- Clamps a removable head by wedging its dovetail rail sideways and upward with about 500 N when a screw is tightened.
- Datum: the horizontal screw's axis, and the floor of the jaw's pocket in a side cheek (x outward).
- Pocket: 42.4 mm wide, 8 mm deep, open below, its roof 28.3 mm above the axis, with 7 mm radii in the upper corners.
- The cheek ends 7 mm below the axis. The guide channel under it has a notch 31.4 mm wide.
- Stainless rail: its flank, 60° to the horizontal, runs from x = 1 mm at 13 mm below the axis to x = -5.35 mm at 24 mm below, where the head's top face lies.
- An M6 screw pulls inward with 875 N through a 12 mm washer. It backs off 0.46 mm to open.
- A spring round the screw, 8.5 mm outside, pushes the jaw outward.
- Wiped with 70% ethanol. 150 a year.

The screw sits above the rail, so the jaw works as a lever. Its heel bears on the pocket's floor 26 mm above the screw, and its toe meets the rail about 17.5 mm below: 875 x 26 / 43.5 = 520 N sideways. The toe has the flank's 60° slant, so it also lifts the head.

The heel stands 1 mm proud of the 7 mm thick body. That gap lets the jaw tilt. When the screw backs off 0.46 mm, the spring pushes the jaw out flat against the washer, so the toe opens 0.46 mm too.

Shoulders 42 mm wide fill the pocket and keep the jaw upright. A 24 mm neck passes through the notch, with 3.5 mm radii at the shoulders. Stress is highest at the 6.6 mm screw hole: (520 x 17.5 + 300 x 6) / (35.4 x 7² / 6) = 38 MPa, low for 6061-T6.

It is milled from bar, the toe's slant included. Hard anodising protects toe and heel where they rub.

The part in CadQuery (millimetres):

```python
"""Lock jaw: x outward, z up.

The pocket's floor is at x = 70, the screw's axis at y = 0, z = 318."""

from math import radians, tan
import cadquery as cq

CLEARANCE = {3: 3.4, 4: 4.5, 5: 5.5, 6: 6.6}
CHEEK_X = (51, 78)
CHEEK_Z = (311, 370)
DOVETAIL_X = (45, 71)
DOVETAIL_H = 11
DOVETAIL_ANGLE = 60
LOCK_Z = 318
HEEL_X, HEEL_Z, SHOULDER, NECK, NECK_ROUND = 70, (342, 346), 21, 12, 3.5  # the lock's jaw
HEAD_Z = 117
HEAD_H = 177


def flank(z):
    """Where a head rail's flank lies, so far above its foot."""
    return DOVETAIL_X[1] - (DOVETAIL_H - z) / tan(radians(DOVETAIL_ANGLE))


foot = HEAD_Z + HEAD_H
half = [(NECK, foot + 1), (NECK, CHEEK_Z[0]), (SHOULDER, CHEEK_Z[0]), (SHOULDER, HEEL_Z[1])]
jaw = (
    cq.Workplane("YZ")
    .workplane(offset=flank(2))
    .polyline(half + [(-y, z) for y, z in half[::-1]])
    .close()
    .extrude(CHEEK_X[1] - flank(2))
)
jaw = jaw.edges("|X and >Z").fillet(7)
jaw = (
    jaw.edges("|X")
    .edges(
        cq.selectors.BoxSelector(
            (CHEEK_X[0], -NECK - 1, CHEEK_Z[0] - 1),
            (CHEEK_X[1], NECK + 1, CHEEK_Z[0] + 1),
        )
    )
    .fillet(NECK_ROUND)
)

rail = (
    cq.Workplane("XZ")
    .polyline([
        (0, foot),
        (flank(0), foot),
        (DOVETAIL_X[1], foot + DOVETAIL_H),
        (DOVETAIL_X[1], HEEL_Z[0]),
        (HEEL_X, HEEL_Z[0]),
        (HEEL_X, HEEL_Z[1]),
        (0, HEEL_Z[1]),
    ])
    .close()
    .extrude(SHOULDER, both=True)
)
bore = (
    cq.Workplane("YZ", origin=(CHEEK_X[0], 0, LOCK_Z))
    .circle(CLEARANCE[6] / 2)
    .extrude(CHEEK_X[1] - CHEEK_X[0])
)

result = jaw.cut(rail).cut(bore)
```
